A powder extinguisher hangs under a tunnel robot by one threaded stud. Design the piece that receives the stud and becomes part of the steel mounting plate.

- Stud: M16 × 2, 24 mm long, its first 4 mm relieved. It rises from a flat boss 40 mm across, which must seat firmly.
- Mounting plate: mild steel, 4.76 mm thick, with a 30 mm hole.
- Above the plate lies a 9.53 mm floor with a 38 mm opening; nothing may stand above the floor.
- Load: 570 N straight down.
- The extinguisher is unscrewed for inspection, but must not turn loose under vibration. A key can reach in from one side, below the plate.
- Damp air. 60 a year.

The piece is round, is welded to mild steel and carries a thread, so I turn it from S235. It is powder coated together with the plate.

A collar 44 mm across and 12 mm high sits under the plate and gives the boss a full seat. A 29.7 mm spigot centres it in the plate's hole and rises 7.2 mm above the plate, so it ends 2.3 mm below the floor's top. Together they make 24 mm of height, enough for the whole stud and 20 mm of engaged thread.

The load pulls the collar away from the plate, so the weld carries it. The collar is 138 mm round. Welded all the way with a 2 mm throat, it would carry the 570 N at about 2 MPa.

A radial M5 thread, 7 mm above the lower face, takes a set screw that locks the stud. It lies above the stud's relief, and a key reaches it from the side. There it presses on the stud's thread, so I choose one with a brass tip: a bare steel point would bruise the crests, and they would bind when the extinguisher is unscrewed.

The M5 thread's edge is 2.5 mm below the plate, but a weld with a 2 mm throat reaches 2.8 mm down the collar. All round, it would run 0.3 mm over the thread's mouth. The weld therefore leaves a gap of 10 mm, centred on that thread. The other 128 mm carry the load at about 2.2 MPa.

The part in CadQuery (millimetres):

```python
"""Tank socket."""

import cadquery as cq

SOCKET_D = 44
SOCKET_H = 12
SOCKET_PILOT = 30
SOCKET_RISE = 12
STUD_D = 16

SOCKET_PROFILE = [(STUD_D / 2, 0), (SOCKET_D / 2 - 1, 0), (SOCKET_D / 2, 1), (SOCKET_D / 2, SOCKET_H), (SOCKET_PILOT / 2 - 0.15, SOCKET_H),
                  (SOCKET_PILOT / 2 - 0.15, SOCKET_H + SOCKET_RISE - 1),
                  (SOCKET_PILOT / 2 - 1.15, SOCKET_H + SOCKET_RISE), (STUD_D / 2, SOCKET_H + SOCKET_RISE)]
LOCK_Z = 7  # the weld under the plate leaves a gap of 10 mm, centred on this thread

socket = cq.Workplane("XZ").polyline(SOCKET_PROFILE).close().revolve(360, (0, 0, 0), (0, 1, 0))

# M5 lock thread, from the outside into the bore
lock_hole = (
    cq.Workplane("XZ", origin=(0, SOCKET_D / 2, LOCK_Z))
    .circle(5 / 2)
    .extrude((SOCKET_D - STUD_D) / 2 + 1)
)

result = socket.cut(lock_hole)
```
